- Carries charging current from a dock to a robot that backs up to it.
- Datum: the screw's axis and the top of its boss in the dock.
- Fixing: one 2.2 mm screw; the lead is joined here too.
- Robot's pad: an upright nickel-plated face, 20 mm wide, 21 mm from the screw, flat from 9 to 21 mm above the boss. Parked, it stands square to the strip, but the robot backs in at 35 degrees to the strip's length.
- The robot may stand 5 mm to one side. That shifts a pad 4.1 mm along its face, and 2.9 mm toward its contact or away from it.
- Passage through the dock's wall: 13 mm wide at its top, about 10.5 mm at the strip. From 17 mm above the boss upward the dock's front skin stands in the way, 16.2 mm from the screw.
- Current: 1.25 A at 24 V.
- The push must be light, since only the robot's wheels hold it in place.
- Dust and damp floor air.
- 100,000 a year, two in each dock.

A contact that must give way and conduct can be one strip of phosphor bronze, 0.2 mm thick and 8 mm wide. Nickel plating keeps its face clean. At 100,000 a year a progressive die pierces, bends and cuts it off.

From the screw the strip runs level, rises at 25 degrees for 19.4 mm, and turns back through 90 degrees. That bend is the nose: a smooth 1.7 mm radius that slides on the pad without catching. With the robot parked it touches about 15 mm above the boss, near the middle of the pad's flat.

The long sloping leg is the spring; being thin, it yields with a light push. It is drawn and made in its free shape. Bent at 45 degrees, about as it stands with the robot parked, the nose would reach only 0.4 mm past the pad's face and press with 0.09 N, too little for nickel, and it would miss a pad that stands 2.9 mm further off by 2.5 mm.

Bent at 25 degrees, the free nose stands 25.3 mm from the screw and 9.9 mm above the boss. It presses with about 1 N on a robot parked in the middle; with the robot 5 mm to one side, one contact presses with about 0.5 N and the other with 1.5 N. The last bends the strip to about 490 MPa, so the bronze must be spring-hard. There an end of 3 mm behind the nose would strike the dock's front skin, by about 2 mm; this one is 0.5 mm long, and clears the skin by about 0.4 mm.

With 8 mm on a 20 mm pad there are 6 mm to spare each way, enough for the robot's 5 mm error. As the robot backs in at 35 degrees, the nose also slides along the pad, by up to 5 mm. With the robot 5 mm to one side, the harder pressed contact first touches 9.1 mm off the pad's middle, with 4.9 mm of its width; parked, it lies wholly on the pad.

CAD program (CadQuery, mm):

```python
"""Dock contact. Its rear end is at x = 0, the screw's axis at x = 4; its underside lies on the boss at z = 0, and the nose points to +x.
It is drawn free; a robot parked in the middle presses the nose back to x = 25."""

from math import cos, radians, sin
import cadquery as cq

SMALL_CLEAR_D = 2.6
CONTACT_W = 8
CONTACT_T = 0.2
CONTACT_SCREW_R = 194
CONTACT_BEND_R = 1.5
CONTACT_LEGS, CONTACT_ANGLES = (10, 19.4, 0.5), (25, 90)  # a longer end would strike the dock's front skin


def polar(r, angle, about=(0, 0)):
    return about[0] + r * cos(radians(angle)), about[1] + r * sin(radians(angle))


def bent(legs, angles, thickness, radius):
    """The edge of a strip that starts along +x on y = 0: straight legs, and bends to the left between them."""
    point, way, bends = (0, 0), 0, []
    outline = cq.Workplane("XZ")
    for leg, angle in zip(legs, (*angles, 0)):
        end = polar(leg, way, point)
        outline = outline.lineTo(*end)
        if angle:
            centre = polar(radius + thickness, way + 90, end)
            a, b = way - 90, way - 90 + angle
            point = polar(radius + thickness, b, centre)
            outline = outline.threePointArc(polar(radius + thickness, (a + b) / 2, centre), point)
            bends.append((centre, a, b))
            way += angle
    outline = outline.lineTo(*polar(thickness, way + 90, end))
    for centre, a, b in reversed(bends):
        outline = outline.lineTo(*polar(radius, b, centre)).threePointArc(
            polar(radius, (a + b) / 2, centre), polar(radius, a, centre)
        )
    return outline.lineTo(0, thickness).close()


CONTACT_START = CONTACT_SCREW_R + 4
hole = CONTACT_START - CONTACT_SCREW_R

strip = bent(CONTACT_LEGS, CONTACT_ANGLES, CONTACT_T, CONTACT_BEND_R).extrude(CONTACT_W / 2, both=True)
strip = strip.cut(cq.Workplane("XY").moveTo(hole, 0).circle(SMALL_CLEAR_D / 2).extrude(CONTACT_T))

result = strip
```
